A servo drive stands upright on the right foot plate of a laser cutter's gantry, among sparks and metal dust, and this part screens its front, rear and outer side; 200 are needed a year. From the motor's axis at the plate's top face, the 90 mm square reducer and its motor rise 222 mm out of a pocket 93 mm wide and 151 mm along the travel, the plate ends 55.5 mm outward, an M5 thread lies 33 mm outward and 91 mm forward, and two 7 mm cables leave forward from plugs centred 185 and 211 mm up, which must stay plugged in when the cover is lifted off. A mating sheet, welded to this part and held to the plate by two M5 screws of its own (63 mm inward, 31 mm rearward and 54 mm forward), closes the inner side and the roof, with faces 52.5 mm inward and 280.5 mm up and an inside radius of 1.5 mm between them; together they pull with 71 N (2 kg at 35.5 m/s²).

Three walls from one strip need only two upright bends, so I fold a U from 1.5 mm DC01, laser-cut and powder coated. The walls stand 6 mm outside the pocket on all three sides and rest on the plate.

The cables decide the front wall. A notch 24 mm wide runs from the bottom edge up to 226 mm, above the upper plug. Being open below, it lets the cover rise past both cables.

Outward only 1.5 mm of foot plate is left beyond the wall, too little for a flange. The fixing is therefore a tab 22 mm wide, bent forward from the front wall beside the notch, with a 5.5 mm hole. Cuts of 2 mm on either side of it relieve the bend.

The U's free edges stop 1.5 mm short of the mating wall, so that their upper corners clear the radius under the roof. Long edges are broken 0.3 mm for the hands.

The model, in FreeCAD:

```python
"""Motor cover. Its notch is open below, so that it lifts off the motor with both cables plugged in."""

import FreeCAD as App
import Part
from FreeCAD import Vector

CLEARANCE = {2: 2.4, 3: 3.4, 4: 4.5, 5: 5.5, 6: 6.6, 8: 9, 10: 11}


def spaced(count, pitch, middle=0):
    return [middle + pitch * (k - (count - 1) / 2) for k in range(count)]


THIN = 1.5
EDGE_BREAK = 0.3  # on cut edges that a hand meets
FINGER_GAP = 25
MOTOR_COVER_W, MOTOR_COVER_L, MOTOR_COVER_H = 108, 166, 282
MOTOR_COVER_TAB_X, MOTOR_COVER_TAB_W = 33, 22
MOTOR_COVER_SCREW_D = 5
MOTOR_NOTCH_W, MOTOR_NOTCH_H, MOTOR_NOTCH_RADIUS = 24, 226, 10


def block(x0, x1, y0, y1, z0, z1):
    return Part.makeBox(x1 - x0, y1 - y0, z1 - z0, Vector(x0, y0, z0))


def rounded(solid, radius, chosen):
    """Fillets the edges whose centres are chosen."""
    return solid.makeFillet(radius, [e for e in solid.Edges if chosen(e.CenterOfMass)])


x, y = (MOTOR_COVER_W - THIN) / 2, (MOTOR_COVER_L - THIN) / 2

# Sheet bent around three sides, open towards -x
outside = block(2.25 - x, x + THIN / 2, -y - THIN / 2, y + THIN / 2, 0, MOTOR_COVER_H - THIN)
outside = rounded(outside, 2 * THIN, lambda p: p.x > x and abs(p.y) > y)
inside = block(-MOTOR_COVER_W, x - THIN / 2, -y + THIN / 2, y - THIN / 2, -1, MOTOR_COVER_H)
inside = rounded(inside, THIN, lambda p: p.x > x - THIN and abs(p.y) > y - THIN)
cover = outside.cut(inside)

relief_x = spaced(2, MOTOR_COVER_TAB_W + 4, MOTOR_COVER_TAB_X)
cover = cover.cut(block(*relief_x, y - THIN, y + THIN, -1, 5))  # bend relief

# Tab bent outwards at the foot
tab_x = spaced(2, MOTOR_COVER_TAB_W, MOTOR_COVER_TAB_X)
tab = block(*tab_x, y - THIN / 2, y + 18, 0, 10)
tab = rounded(tab, 2 * THIN, lambda p: p.y < y and p.z < THIN)
above = block(tab_x[0] - 1, tab_x[1] + 1, y + THIN / 2, y + 30, THIN, 20)
above = rounded(above, THIN, lambda p: p.y < y + THIN and p.z < 2 * THIN)
cover = cover.fuse(tab.cut(above)).removeSplitter()

# Clearance hole in the tab
screw = Vector(MOTOR_COVER_TAB_X, MOTOR_COVER_L / 2 + 8, -1)
cover = cover.cut(Part.makeCylinder(CLEARANCE[MOTOR_COVER_SCREW_D] / 2, THIN + 2, screw))

notch = block(-MOTOR_NOTCH_W / 2, MOTOR_NOTCH_W / 2, y - THIN, y + THIN, -1, MOTOR_NOTCH_H)
notch = rounded(notch, MOTOR_NOTCH_RADIUS, lambda p: p.z > MOTOR_NOTCH_H - 1 and abs(p.x) > 1)
cover = cover.cut(notch).removeSplitter()

# Break the long cut edges, but not the upright lines where the bends begin and end
bend_x = x + THIN / 2 - 2 * THIN
cut_edges = [
    e for e in cover.Edges
    if e.Length > FINGER_GAP and not (e.BoundBox.ZLength > FINGER_GAP and e.CenterOfMass.x > bend_x - 1)
]
result = cover.makeChamfer(EDGE_BREAK, cut_edges)
Part.show(result)
```
